A wheel axle runs in two sealed ball bearings, 12 × 28 × 8 mm, pushed one after the other into a bore of 27.99 mm. The bore is 22 mm deep to its shoulder. This piece keeps the two outer rings apart and passes end force from one to the other, at most 270 N when the wheel is shoved sideways. Between the inner rings turns another ring, 23.4 mm across, which will be faced to the same length as this piece and must not be touched. The place is closed and dry. We need 60 a year.

The seat leaves 22 − 2 × 8 = 6 mm between the bearings, so that is the length. It matters more than any other size, because the inner ring's spacer is matched to it.

A plain ring turned from 6061 bar does the job. The outside is 27.9 mm, 0.09 mm under the bore, so it slides in by hand. The 24 mm bore leaves 0.3 mm all round the turning ring. The 1.95 mm wall has an area of 159 mm², and 270 N presses it with only 1.7 MPa, so steel would gain nothing. Both outer edges have a 0.3 mm chamfer to start it into the bore without scraping.

The part in CadQuery (millimetres):

```python
"""Bearing spacer."""

import cadquery as cq

LEAD_IN = 0.3
BEARING_D = 28
BEARING_SPACE = 6
BEARING_SHOULDER = 24

result = (
    cq.Workplane("XY")
    .circle((BEARING_D - 0.1) / 2)
    .extrude(BEARING_SPACE)
    .faces("<Z or >Z")
    .edges()
    .chamfer(LEAD_IN)
    .cut(cq.Workplane("XY").circle(BEARING_SHOULDER / 2).extrude(BEARING_SPACE))
)
```
